The deck under a delivery robot's load bay is carried at four slotted aluminium posts, 20 × 20 mm, that run on past it. This part transfers the deck's weight to one post. From the corner where the post's face meets the deck's underside, an M5 screw comes through the post 16 mm down, and another comes through the 3 mm deck 16 mm out. Both are driven from the far side, and a nut here could not be held. With a 10 kg load, and a guest leaning on the edge of the bay, one corner may see 100 N. 8,000 are needed a year.

At 8,000 a year a small progressive die pays, so this is a stamped angle, pierced and bent in one pass from 2.28 mm galvanised strip. Both legs are 26 mm long and have the same hole, so the part fits either way round.

The width of 20 mm matches the post's face, and nothing stands out beside it. With 100 N at the deck screw, the bend carries 100 × 16 = 1.6 N m, which is about 92 MPa over the full width. In the deck's leg the moment falls to nothing at the screw, but the post's leg carries all of it down to its own screw. There the 6.4 mm hole leaves 13.6 mm of width, and the stress is about 136 MPa. That is still below the strip's yield, which is seldom under 200 MPa.

Each hole is 6.4 mm, for an M5 self-clinching nut on the inner side. The sheet is too thin for a useful M5 thread, and a captive nut lets one person drive both screws. At 16 mm from the corner, the two nuts clear the bend and each other.

CAD program (build123d, mm):

```python
"""Deck angle, drawn upside down: from the corner of post and deck, +x runs out under the deck and +z down the post."""

from build123d import *

CLINCH_HOLE = {3: 4.2, 4: 5.4, 5: 6.4}
THIN = 1.52
SHEET = 2.28
HEAVY = 3.42
BEND_R = {THIN: 2, SHEET: 3, HEAVY: 4}
FRAME_POST = 20
ANGLE_LEG, ANGLE_HOLE = 26, 16
LEFT = (1, 0, 0)
ABOVE = (0, 0, 1)


def rod(start, way, d, length):
    return Solid.make_cylinder(d / 2, length, Plane(start, z_dir=way))


def folded(line, t, width):
    """Sheet that is bent along a middle line in the XZ plane, its width along y."""
    with BuildPart() as sheet:
        with BuildSketch(Plane.XZ):
            with BuildLine():
                FilletPolyline(*line, radius=BEND_R[t] + t / 2)
            trace(line_width=t)
        extrude(amount=width / 2, both=True)
    return sheet.part


def angle_line(foot, height, t):
    """An angle whose outer corner is the origin; the foot lies along +x."""
    return [(t / 2, height), (t / 2, t / 2), (foot, t / 2)]


ANGLE_LINE = angle_line(ANGLE_LEG, ANGLE_LEG, SHEET)

with BuildPart() as angle:
    add(folded(ANGLE_LINE, SHEET, FRAME_POST))
    add([rod((ANGLE_HOLE, 0, 0), ABOVE, CLINCH_HOLE[5], SHEET), rod((0, 0, ANGLE_HOLE), LEFT, CLINCH_HOLE[5], SHEET)], mode=Mode.SUBTRACT)

result = angle.part
```
